A level tray stands out forward from an aircraft's front bulkhead and carries its electronics inside a rounded nose. Distances are ahead of the bulkhead's face and to either side of the centre line. The bulkhead is 4 mm thick, with slots for 30 mm tongues 80 mm to each side. A 4 mm upright web supports the tray from below, with a 30 mm tongue centred at 158. A circuit board, 90 x 156 mm, has M3 holes on 80 x 146 mm about a centre at 63. A radio takes M3 screws at 123 and 193, 62 to the left; a receiver at 129 and 187, 62 to the right. An autopilot on a 95 x 45 mm pad is centred at 183. Battery leads rise at 48, 95 to each side. The nose's inside radius is 146 mm at 160 and 104 mm at 250; the tray lies 28 mm below its axis. Six a year; loads reach 5 g.

The tray follows the nose: 230 mm wide at the bulkhead, narrowing from 158 mm ahead to 130 mm at its front end, 248 mm out. The front corners are rounded to 20 mm.

It is 4 mm plywood, laser-cut. Two tongues fit the bulkhead, and a slot takes the web's tongue, so the load of the units ahead goes into the upright web and doesn't bend the thin tray alone.

Under the circuit board two openings of 70 by 50 mm let air reach its lower side and save about 18 g. All units screw through 3.4 mm holes, while the autopilot's place has none: its pad lies over the web's slot, which the tongue fills flush. Two 16 mm holes near the edges pass the battery leads.

The part in FreeCAD (millimetres):

```python
"""Avionics tray.

x runs forward from the tip of the aircraft's nose, so the bulkhead's front face is at x = -348.
y runs to the left from the centre line, and the tray is drawn with its middle plane at z = 0.
"""

import FreeCAD as App
import Part
from FreeCAD import Vector

GLUE = 0.2
PLY = 4
BULKHEAD_X = -350
TENON = 30
TRAY_TENON_Y = 80
BOARD_AT = (-285, 0)
BOARD_HOLES = (80, 146)
BATTERY_WAY = (-300, 95)
BOARD_SCREWS = [(BOARD_AT[0] + i * BOARD_HOLES[0] / 2, BOARD_AT[1] + j * BOARD_HOLES[1] / 2) for i in (-1, 1) for j in (-1, 1)]
UNITS = {  # bought boxes with two ears, turned so that the ears lie along x: size, place
    "Telemetry radio": ((34, 60, 14), (-190, 62)),
    "Receiver": ((28, 48, 14), (-190, -62))}
EARS = [(x + side * (size[1] / 2 + 5), y) for size, (x, y) in UNITS.values() for side in (1, -1)]


def block(x, y, length, width):
    """A block as thick as the tray, centred on x, y."""
    return Part.makeBox(length, width, PLY, Vector(x - length / 2, y - width / 2, -PLY / 2))


def pin(x, y, radius):
    """A round cutter through the tray at x, y."""
    return Part.makeCylinder(radius, PLY, Vector(x, y, -PLY / 2))


def upright_edges(shape):
    return [e for e in shape.Edges if e.BoundBox.ZLength > PLY / 2]


GUSSET_TENON_X = -190

rear = BULKHEAD_X + PLY / 2
outline = [(rear, -115), (-190, -115), (-100, -65), (-100, 65), (-190, 115), (rear, 115)]
plan = Part.makePolygon([Vector(x, y, -PLY / 2) for x, y in outline + outline[:1]])
tray = Part.Face(plan).extrude(Vector(0, 0, PLY))
tray = tray.makeFillet(20, [e for e in upright_edges(tray) if e.CenterOfMass.x > rear + 1])

tenons = [block(BULKHEAD_X, y, PLY, TENON) for y in (TRAY_TENON_Y, -TRAY_TENON_Y)]
tray = tray.multiFuse(tenons).removeSplitter()

cutters = [block(GUSSET_TENON_X, 0, TENON + GLUE, PLY + GLUE)]
for side in (1, -1):
    cutters.append(pin(BATTERY_WAY[0], side * BATTERY_WAY[1], 8))
    window = block(BOARD_AT[0], side * 36, 70, 50)
    cutters.append(window.makeFillet(10, upright_edges(window)))
for x, y in EARS + BOARD_SCREWS:
    cutters.append(pin(x, y, 1.7))

result = tray.cut(cutters)
Part.show(result)
```
